Each drive wheel of a mobile robot has a fixed axle that sits in a slot, open downward, in a suspension arm. Design the piece that closes the slot and holds the axle. Heights are from the axle's centre.

- The axle is 20 mm round with flats 15 mm apart, so its lower flat is 7.5 mm below centre and 13.2 mm wide. Along the axle the flats are 28.2 mm long, with a shoulder of the full 20 mm round at each end.
- The arm's underside is 7 mm below centre, 28 mm wide and 56 mm long, with M6 threads 16 mm deep, 18 mm to the front and rear of the axle.
- The motor twists the axle with up to 15 N m, in both directions, and it must not work loose.
- The wheel is changed from below. Nothing may hang lower than 35 mm under the centre.
- 400 a year, indoors.

Since the lower flat stands 0.5 mm proud of the arm, a plain flat bar bears on the axle alone and squeezes it. No shaped seat is needed.

With 5 kN in each M6 screw, the flats start to open at about 10 000 N × 13.2 mm / 3 = 44 N m, well over the 15 N m peak. The same pull bends the bar: 5000 × (18 - 3.3) mm = 73.5 N m on a section 27 wide and 10 thick, or 163 MPa against 235. So 10 mm of S235 is enough, provided that the screws are tightened to about 6 N m and no further.

The outline, 27 x 56 mm with 4 mm corners, is as long as the arm's underside and 1 mm narrower. It is laser-cut, its two 6.6 mm holes are drilled in a jig, and it is zinc plated. At the arm's full 28 mm it would have only 0.2 mm of play in all between the axle's shoulders, less than laser cutting reliably holds in 10 mm plate, and a bar cut too wide catches on them and misses the flat. At 27 mm it has 1.2 mm.

The model, in FreeCAD:

```python
"""Axle clamp. z = 0 is its underside, 17.5 mm below the axle's centre."""

import FreeCAD as App
import Part
from FreeCAD import Vector

CLEAR = {3: 3.4, 4: 4.5, 5: 5.5, 6: 6.6, 8: 9}
ROCKER_WIDE = 28
CLAMP = (ROCKER_WIDE - 1, 56, 10)  # narrower than the arm, to clear the axle's shoulders
CLAMP_SCREW_Y = 18
CLAMP_HOLES = [(0, -CLAMP_SCREW_Y), (0, CLAMP_SCREW_Y)]


def through(shape, places, d):
    """Holes right through, at places in plan."""
    height = shape.BoundBox.ZMax + 2
    for x, y in places:
        shape = shape.cut(Part.makeCylinder(d / 2, height, Vector(x, y, -1)))
    return shape


clamp = Part.makeBox(*CLAMP, Vector(-CLAMP[0] / 2, -CLAMP[1] / 2, 0))
corners = [
    e for e in clamp.Edges
    if e.BoundBox.ZLength > CLAMP[2] / 2
]
clamp = clamp.makeFillet(4, corners)
clamp = through(clamp, CLAMP_HOLES, CLEAR[6])

result = clamp
Part.show(result)
```
